- Takes the pull of a tether at the stern of an underwater robot, so that the cable's socket takes none.
- Datum: the flat aluminium stern face, on the hull's axis; y aft, z up.
- Fixing points: two blind M5 threads at x = ±11, z = 39, 9.5 mm deep.
- Below: a row of cable plugs, tops at z = -3. Their cables turn aside within 48 mm of the face, and the tether must pull from beyond them on the centre line.
- Above: two fittings whose lower edges are at z = 56.
- Tether end: a 6 mm shackle.
- Loads: 400 N straight aft when the robot is hauled out, 200 N upward across.
- Fresh water, wet hands. One a year.

The pull must start aft of the cables but end at two screws above the plugs. An L of 4 mm stainless 316 does that with one bend, laser-cut and tumbled; a milled block would cost more for the same two faces.

The arm's underside lies at z = 16, clear of the plugs. Its 10 mm eye is 56 mm aft, past the cables. The arm is 40 mm wide at the bend and tapers toward 22 mm, so that the shackle can swing.

The foot is 32 mm high and ends 9 mm above the screws. A straight pull levers on that edge: 400 × 30/9 = 1,330 N, or 670 N a screw. The worst stress comes from 200 N upward, across the foot's two holes: 200 × 54/(29 × 4²/6) = 140 MPa, against a yield of about 205. M5 x 12 screws engage 8 mm.

The part in OpenSCAD (millimetres):

```openscad
// Tether anchor. The tether's thimble is shackled to its eye, and a slack loop goes on to the socket.
// y = 0 is the stern face, and z = 0 the arm's underside, 16 mm above the hull's axis.

$fn = 96;
eps = 0.01;

// takes the tether's pull, so that its socket takes none
ANCHOR_W = 40;
ANCHOR_T = 4;
ANCHOR_BEND = 5;
ANCHOR_FOOT = 32;
// its arm lies above the cable plugs, and reaches past their cables
ANCHOR_NECK = 24;
ANCHOR_L = 68;
ANCHOR_TIP_W = 22;
ANCHOR_TIP_R = 8;
// for a 6 mm shackle
ANCHOR_EYE_D = 10;
ANCHOR_EYE_AT = 56;
ANCHOR_BOLT_X = 11;
ANCHOR_BOLT_H = 23;
M5_CLEARANCE = 5.5;

ANCHOR_BEND_OUT = ANCHOR_BEND + ANCHOR_T;
ANCHOR_CORNER = 4;

function arc(centre, r, from, to, steps = 24) =
    [for (i = [0:steps]) let (a = from + (to - from) * i / steps) centre + r * [cos(a), sin(a)]];

// The anchor's arm, from its bend aft.
module anchor_plan() {
    difference() {
        hull() {
            translate([-ANCHOR_W / 2, ANCHOR_BEND_OUT])
                square([ANCHOR_W, ANCHOR_NECK - ANCHOR_BEND_OUT]);
            offset(r = ANCHOR_TIP_R) offset(delta = -ANCHOR_TIP_R)
                polygon([
                    [ANCHOR_W / 2, ANCHOR_BEND_OUT],
                    [ANCHOR_W / 2, ANCHOR_NECK],
                    [ANCHOR_TIP_W / 2, ANCHOR_L],
                    [-ANCHOR_TIP_W / 2, ANCHOR_L],
                    [-ANCHOR_W / 2, ANCHOR_NECK],
                    [-ANCHOR_W / 2, ANCHOR_BEND_OUT]
                ]);
        }
        translate([0, ANCHOR_EYE_AT])
            circle(d = ANCHOR_EYE_D);
    }
}

// The foot and its bend, from the side.
module bend_profile() {
    out = ANCHOR_BEND_OUT;
    polygon(concat(
        [[out + eps, 0]],
        arc([out, out], out, 270, 180),
        [[0, ANCHOR_FOOT + eps], [ANCHOR_T, ANCHOR_FOOT + eps]],
        arc([out, out], ANCHOR_BEND, 180, 270),
        [[out + eps, ANCHOR_T]]
    ));
}

// The foot from the stern, with its bolt holes.
module foot_face() {
    difference() {
        hull() {
            translate([-ANCHOR_W / 2, -1])
                square([ANCHOR_W, ANCHOR_BEND_OUT]);
            for (side = [-1, 1])
                translate([side * (ANCHOR_W / 2 - ANCHOR_CORNER), ANCHOR_FOOT - ANCHOR_CORNER])
                    circle(ANCHOR_CORNER);
        }
        for (side = [-1, 1])
            translate([side * ANCHOR_BOLT_X, ANCHOR_BOLT_H])
                circle(d = M5_CLEARANCE);
    }
}

module anchor() {
    intersection() {
        rotate([90, 0, 90])
            linear_extrude(ANCHOR_W + 2, center = true)
                bend_profile();
        translate([0, ANCHOR_BEND_OUT + 1, 0])
            rotate([90, 0, 0])
                linear_extrude(ANCHOR_BEND_OUT + 2)
                    foot_face();
    }
    linear_extrude(ANCHOR_T)
        anchor_plan();
}

anchor();
```
